- Job: the fixed upright on which a pipette carousel turns, and which takes its tilt.
- Heights are from the foot's face.
- Foot: stands on a 4 mm steel plate. An M5 × 16 screw comes up through the plate and pulls the two together at 4 N m.
- From 139 to 145 mm, a plastic column is centred on it by a 12.2 mm hole.
- From 147.5 to 201.5 mm, a plastic sleeve with a 12.1 mm bore turns on it by hand, with about 0.1 mm of play.
- A ball knob with an M6 thread, 9 mm deep, must seat firmly at 202.7 mm without touching the sleeve. Users tighten it to about 0.4 N m and remove it for cleaning.
- Load: 3.4 N m of bending.
- Wiped with water, ethanol or bleach when uncovered.
- Quantity: 10,000 a year.

The two bores call for a smooth 12 mm journal. Bright bar to h9 already is one, so I leave its surface alone and turn only the ends. Stainless 303 cuts freely and stands ethanol, but its sulphur makes it pit in bleach, and a pitted journal would wear the sleeve. So the bar is stainless 316; it cuts more slowly, and users must still wipe bleach off it with water. At 12 mm the bending stress is 3400 / 170 = 20 MPa, so strength is no concern.

At the top the bar ends in a shoulder at 202.7 mm, with an 8 mm M6 stud above it. The knob's thread is 9 mm deep, so the knob meets the shoulder before the stud bottoms. A relief, 4.6 mm in diameter and 2 mm long, lets the thread run out and the knob sit flat.

The foot is faced square, with only a 0.3 mm chamfer, to keep the clamped face wide. The screw reaches 12 mm into it, so the M5 thread is 14 mm deep. The screw is stainless too and could seize in 316, so its thread is oiled before it goes in. The 0.7 mm chamfer at the top guides the sleeve on.

CAD program (FreeCAD, mm):

```python
"""Axle. Its foot is screwed steel on steel to the ballast; the knob seats on the shoulder under the stud."""

import FreeCAD as App
import Part
from FreeCAD import Vector
from math import radians, tan

COLUMN_TOP = 153
BALLAST_T = 4
AXLE_SCREW_D = 5
AXLE_SCREW_PITCH = 0.8
PAD_H = 4
DISC_SPACING = 45
HUB_L = 12
SLEEVE_L = DISC_SPACING - HUB_L
SPIGOT_L = 10.5
LEAD_IN = 0.3
END_PLAY = 1.2  # more than the tolerances and the warming of column and rotor
AXLE_D, CHAMFER = 12, 0.7  # bright bar, stainless 316, h9
THREAD_D = 6
STUD_L = 8
RELIEF_D = 4.6
RELIEF_L = 2
TAP_DEPTH, DRILL_DEPTH, DRILL_POINT = 14, 16.5, 118
TAP_DRILL = AXLE_SCREW_D - AXLE_SCREW_PITCH
POINT_L = TAP_DRILL / 2 / tan(radians(DRILL_POINT / 2))
WASHER_T = 1
BALLAST_TOP = PAD_H + BALLAST_T
SLEEVE_Z = COLUMN_TOP + WASHER_T + HUB_L
KNOB_Z = SLEEVE_Z + SLEEVE_L + SPIGOT_L + END_PLAY
SHOULDER_Z = KNOB_Z - BALLAST_TOP
TIP_Z = SHOULDER_Z + STUD_L


def turned(*points):
    """A solid of revolution through (diameter, z) points."""
    profile = [Vector(d / 2, 0, z) for d, z in points]
    face = Part.Face(Part.makePolygon(profile + profile[:1]))
    return face.revolve(Vector(0, 0, 0), Vector(0, 0, 1), 360)


neck_z = SHOULDER_Z + RELIEF_L
axle = turned((0, 0), (AXLE_D - 2 * LEAD_IN, 0), (AXLE_D, LEAD_IN),
              (AXLE_D, SHOULDER_Z - CHAMFER), (AXLE_D - 2 * CHAMFER, SHOULDER_Z),
              (RELIEF_D, SHOULDER_Z), (RELIEF_D, neck_z), (THREAD_D, neck_z),
              (THREAD_D, TIP_Z - CHAMFER), (THREAD_D - 2 * CHAMFER, TIP_Z), (0, TIP_Z))
axle = axle.cut(turned((0, 0), (AXLE_SCREW_D, 0), (AXLE_SCREW_D, TAP_DEPTH), (TAP_DRILL, TAP_DEPTH),
                       (TAP_DRILL, DRILL_DEPTH), (0, DRILL_DEPTH + POINT_L)))

result = axle
Part.show(result)
```
